This plate insulates and carries four brush holders round a 40 mm commutator in a 24 V motor, where it may get to about 120 °C. Measured from the axis, each holder lies on a diagonal with two 3 mm rivets at 28 mm out and 10.5 mm to either side, soldered once set to copper links on the back, and beside it a spiral spring of 5 mm strip, pressing with 3 N, needs its inner end held at 38.5 mm out and 14.2 mm across, counter-clockwise as seen from the front, from 3.75 to 8.75 mm above the front face. The plate goes into a 99 mm seat with two M4 screws at 44.5 mm, top and bottom, between two side columns 12.3 mm wide that reach in to 39.8 mm; 1,000 are needed a year.

Soldering beside the plastic rules out most plastics. PPS-GF40 melts near 280 °C, insulates, and stays stiff at 120 °C. All features run along the axis, so a mould of two halves does without slides.

The disc is 98 mm across and 3 mm thick. Its 43 mm bore clears the commutator by 1.5 mm, and two 14 mm notches clear the columns by 0.8 mm. The rivet holes are 3.3 mm.

Each spring sits on a moulded post, split by a 1 mm slot that keeps the strip's inner end from turning. The post is 5.2 mm thick and 11 mm high, which leaves room for a push-on keeper above the spring. An 8 mm foot carries the spring at 3.75 mm, in line with the brush's middle. The foot is cored from behind to avoid a thick lump, with 2 mm left under the slot. Posts have 1° of draft.

The part in build123d (millimetres):

```python
"""Brush plate. x points to the motor's top; z runs forward from the plate's front face."""

from math import cos, radians, sin, tan
from build123d import *

CLEARANCE = {4: 4.5, 5: 5.5, 6: 6.6}
DIAGONALS = (45, 135, 225, 315)
TIE_R = 46
TIE_ANGLES = (90, 270)
PLATE_D = 98
PLATE_BORE = 43
PLATE_T = 3
TIE_NOTCH_D = 14
PLATE_SCREW_R = 44.5
PLATE_M = 4
PLATE_ANGLES = (0, 180)
BRUSH_H = 12.5
RIVET_HOLE = 3.3
RIVET_AT = (28, 10.5)
POST_AT, POST_D, POST_SLOT, POST_H, POST_FOOT_D, MOULD_DRAFT = (38.5, 14.2), 5.2, 1, 11, 8, 1
SPRING_W = 5
SPRING_Z = (BRUSH_H - SPRING_W) / 2
UP = (Align.CENTER, Align.CENTER, Align.MIN)


def polar(radius, angle, z=0):
    return Vector(radius * cos(radians(angle)), radius * sin(radians(angle)), z)


RIVETS = [(RIVET_AT[0], hand * RIVET_AT[1]) for hand in (1, -1)]

with BuildPart() as plate:
    with BuildSketch():
        Circle(PLATE_D / 2)
        Circle(PLATE_BORE / 2, mode=Mode.SUBTRACT)
        with Locations(*[Rot(0, 0, a) * Pos(TIE_R + TIE_NOTCH_D / 2, 0) for a in TIE_ANGLES]):
            SlotCenterToCenter(TIE_NOTCH_D, TIE_NOTCH_D, mode=Mode.SUBTRACT)
        with Locations(*[polar(PLATE_SCREW_R, a) for a in PLATE_ANGLES]):
            Circle(CLEARANCE[PLATE_M] / 2, mode=Mode.SUBTRACT)
        with Locations(*[Rot(0, 0, a) * Pos(*rivet) for a in DIAGONALS for rivet in RIVETS]):
            Circle(RIVET_HOLE / 2, mode=Mode.SUBTRACT)
    extrude(amount=-PLATE_T)
    posts, slope = [Rot(0, 0, a) * Pos(*POST_AT) for a in DIAGONALS], tan(radians(MOULD_DRAFT))
    with Locations(*posts):  # split posts for the springs, on feet that are cored from behind
        Cone(POST_FOOT_D / 2, POST_FOOT_D / 2 - slope * SPRING_Z, SPRING_Z, align=UP)
        Cone(POST_D / 2 + slope * SPRING_Z, POST_D / 2 - slope * (POST_H - SPRING_Z), POST_H, align=UP)
    with Locations(*[post * Pos(0, 0, -PLATE_T) for post in posts]):
        Cone(POST_FOOT_D / 4, POST_FOOT_D / 4 - slope * (PLATE_T + SPRING_Z - 2), PLATE_T + SPRING_Z - 2, align=UP, mode=Mode.SUBTRACT)
    with BuildSketch(Plane.XY.offset(SPRING_Z)):
        with Locations(*posts):
            Rectangle(POST_FOOT_D, POST_SLOT)
    extrude(amount=POST_H, taper=-MOULD_DRAFT, mode=Mode.SUBTRACT)

result = plate.part
```
